Two 6 mm hoses and one of 4 mm run down through the hollow turn drive of a spray robot to the gun. A sleeve round them spins at over 4,000 rpm. They must never touch it.

Depths are below the tilt axis, on the turn axis:
- Above 8 mm a fixed guide bends the hoses down into the drive. Below it, 12 mm are free round the turn axis.
- From 14.5 to 49.5 mm: the spinning sleeve and its gear, bore 17 mm.
- From 50 to 66 mm: the drive's output, bore 16 mm. It turns with the gun, 180° each way.
- From 66 to 70 mm: the tool flange, bore 17 mm. Tools may rise to 74 mm.

The hoses twist and slide a little with every turn. 150 a year.

Only the output's 16 mm bore can hold a tube here, so the liner is pressed in there and stands up freely through the spinning sleeve.

Acetal slides well on hose and is easily turned from rod. The outside is 16.06 mm, a light press over the output's 16 mm length, and leaves 0.47 mm all round inside the sleeve. Side by side the three hoses need a circle of 12 mm; the bore is 14 mm, which leaves them 2 mm to twist and slide. The wall is therefore only 1 mm, enough to guide them.

At the top the liner opens into a bell, 23 mm across with a 4 mm radius inside, so the hoses leave their bend over no edge. The bell's underside slopes and stays 2 mm above the gear, and its rim lies 0.5 mm below the guide. The lower end, at 72 mm, stands 2 mm out of the flange and is rounded by 0.6 mm. The bell is cut in a second chucking.

The part in OpenSCAD (millimetres):

```openscad
// Turn liner.

$fn = 96;

HOSE_WAY = 14;
TURN_LINER = 16;
LINER_BELL = 4;
LINER_ENDS = [-72, -8.5];

BELL_R = HOSE_WAY / 2 + LINER_BELL + 0.5;
LINER_R = (TURN_LINER + 0.06) / 2;
LEAD_IN = 0.2;
END_ROUND = 0.6;

// A quarter of a circle as points, counterclockwise from the angle start
function quarter(centre, r, start) =
    let (steps = $fn / 4)
    [for (i = [0 : steps]) let (a = start + 90 * i / steps) centre + r * [cos(a), sin(a)]];

// (radius, z) corners
TURN_LINER_OUTSIDE = [
    [LINER_R - LEAD_IN, LINER_ENDS[0]],
    [LINER_R, LINER_ENDS[0] + LEAD_IN],
    [LINER_R, LINER_ENDS[1] - LINER_BELL],
    [BELL_R, LINER_ENDS[1] - 1.5],
    [BELL_R, LINER_ENDS[1]]
];
TURN_LINER_INSIDE = concat(
    quarter([HOSE_WAY / 2 + LINER_BELL, LINER_ENDS[1] - LINER_BELL], LINER_BELL, 90),
    quarter([HOSE_WAY / 2 + END_ROUND, LINER_ENDS[0] + END_ROUND], END_ROUND, 180)
);

// Pressed into the reducer's output; it keeps the hoses off the spinning sleeve, and has a bell mouth for their bend
module liner() {
    rotate_extrude()
        polygon(concat(TURN_LINER_OUTSIDE, TURN_LINER_INSIDE));
}

liner();
```
